Users lock the table of a small drill press by turning an M8 screw, and this lever gives the hand its hold. The screw ends in a flat tongue, 3.8 mm thick and 10 mm wide, with rounded corners and a 3.2 mm cross hole 5 mm from its end and 14.5 mm from where its flats begin to curve out to the screw's collar; the lever pivots there on a 3 mm rivet with 11 mm between its heads, and must swing from square on one side of the screw to square on the other, so that it can be flipped out of the way. Expect up to 100 N, 60 mm from the rivet, in a workshop with chips and dust, and 5,000 levers a year.

A pull of 100 N at 60 mm makes 6 N m, which draws an M8 screw with about 6 N m / (0.2 × 8 mm) = 3.8 kN.

The lever straddles the tongue with a fork whose slot is 4 mm wide, 0.2 mm more than the tongue. The slot goes 8.5 mm past the rivet. The tongue's corners reach only 5.8 mm, and the fork's own corners less than 7 mm, well within the tongue's flats, so the lever swings freely from side to side.

The hand pulls along the rivet, so the fork's cheeks take the moment by pressing on the tongue's edges: 6 N m / 10 mm = 600 N, on cheeks 3.5 mm thick at most. That is why I choose 42CrMo4, quenched and tempered. The rivet's heads keep the cheeks from spreading.

All the rest is round, so it is turned from bar: 11 mm at the fork, a 9.6 mm waist and a 13 mm grip that ends 67 mm from the rivet, rounded for the palm. It is blackened against rust.

CAD program (CadQuery, mm):

```python
"""Clamp handle."""

import cadquery as cq

CLAMP_HANDLE = 67
HANDLE_WAIST = 18.5
HANDLE_GROOVE = 46.5
HANDLE_D = 12
HANDLE_END = 5
FORK_W = 4
FORK_DEPTH = 8.5
FORK_D = 11
FORK_HOLE = 3.1


def fork(body):
    """Slits and drills a folding handle's end. The rivet lies on the origin, and its heads keep the cheeks from spreading."""
    slit = (
        cq.Workplane("XY", origin=(0, 0, -FORK_DEPTH))
        .rect(2 * HANDLE_D, FORK_W)
        .extrude(FORK_DEPTH + HANDLE_D)
    )
    rivet_hole = cq.Workplane("XZ").circle(FORK_HOLE / 2).extrude(HANDLE_D, both=True)
    return body.cut(slit).cut(rivet_hole)


def clamp_handle_profile():
    """Fork, waist, and a grip with one ring groove."""
    fork_r, grip_r = FORK_D / 2, HANDLE_D / 2 + 0.5
    waist = [(r, h - HANDLE_WAIST) for r, h in ((fork_r, 2), (fork_r - 0.7, 0.5), (fork_r - 0.7, -0.5), (grip_r, -2.5))]
    groove = [(r, h - HANDLE_GROOVE) for r, h in ((grip_r, 0.8), (grip_r - 0.4, 0), (grip_r, -0.8))]
    return [(0, HANDLE_END), (fork_r, HANDLE_END), *waist, *groove, (grip_r, -CLAMP_HANDLE), (0, -CLAMP_HANDLE)]


handle = (
    cq.Workplane("XZ")
    .polyline(clamp_handle_profile())
    .close()
    .revolve(360, (0, 0, 0), (0, 1, 0))
    .faces(">Z")
    .edges()
    .fillet(2)
    .faces("<Z")
    .edges()
    .fillet(3)
)

result = fork(handle)
```
